Needed: two rims a year for the driven wheel of an indoor robot. The rubber tyre is 44 x 16 mm, made for a 33 mm seat, with a recess of 36 mm diameter and 1.5 mm depth at each side. Measured from the tyre's middle toward the gearbox, a steel axle of 2.96 mm reaches in as far as 4 mm, tapers to 2.36 mm over its last millimetre and has a flat from 8 to 12 mm. A fixed bush ends at 13.75 mm. The rim must come off with a hex key and go back to the same place. It passes on up to 0.072 N m and carries 53 N across the axle when someone leans on the robot.

At two a year I turn the rim from ABS bar. Boss, bore and tyre seat are cut in one chucking, so the tyre runs true to the axle.

The seat is 33 mm between lips of 36 mm, each 1.5 wide, which fill the tyre's recesses and keep it from walking off. The boss, 16 mm across, extends to 13 mm. That is as long as the bush allows with 0.75 mm of air, and it gives the axle nearly 8 mm of full support against tilting.

The bore is blind. Its floor at 4 mm stops the axle's end, so the wheel returns to its place without measuring. An M3 hole at 10 mm meets the middle of the flat, and the boss gives the screw about 6.5 mm of thread in the plastic. The outer face is recessed 26 mm wide and 6 deep to save weight, with solid material left behind the bore's floor.

The model, in CadQuery:

```python
"""Drive rim."""

import cadquery as cq

DRIVE_W = 16
RIM_D, RIM_LIP_D, RIM_LIP = 33, 36, 1.5
RIM_RECESS_D, RIM_RECESS = 26, 6
RIM_BOSS_D, RIM_BOSS_END, SET_SCREW_Z = 16, 13, 10
REAM_STOCK, REAM_SHORT = 0.2, 0.6  # a blind seat is drilled so much narrower and deeper than it is reamed
JOURNAL_D = 3
AXLE_FROM = 4
LEAD_IN = 0.3


def drill_size(d):
    """The drill that goes before a reamer."""
    return round(d - REAM_STOCK, 1)


face = DRIVE_W / 2
rim = (
    cq.Workplane("XZ")
    .polyline([
        (0, RIM_RECESS - face), (RIM_RECESS_D / 2, RIM_RECESS - face), (RIM_RECESS_D / 2, -face), (RIM_LIP_D / 2, -face),
        (RIM_LIP_D / 2, RIM_LIP - face), (RIM_D / 2, RIM_LIP - face), (RIM_D / 2, face - RIM_LIP),
        (RIM_LIP_D / 2, face - RIM_LIP), (RIM_LIP_D / 2, face), (RIM_BOSS_D / 2, face),
        (RIM_BOSS_D / 2, RIM_BOSS_END), (0, RIM_BOSS_END),
    ])
    .close()
    .revolve(360, (0, 0, 0), (0, 1, 0))
)

# the axle's end stops on the floor
rim = (
    rim.faces(">Z").workplane().hole(JOURNAL_D, RIM_BOSS_END - AXLE_FROM - REAM_SHORT)
    .faces(">Z").workplane().hole(drill_size(JOURNAL_D), RIM_BOSS_END - AXLE_FROM)
    .faces(">Z").edges(cq.selectors.RadiusNthSelector(0)).chamfer(LEAD_IN)
)

# M3
set_screw = (
    cq.Workplane(cq.Plane(origin=(0, 0, SET_SCREW_Z), xDir=(0, 0, 1), normal=(-1, 0, 0)))
    .circle(1.5)
    .extrude(RIM_BOSS_D / 2)
)

result = rim.cut(set_screw)
```
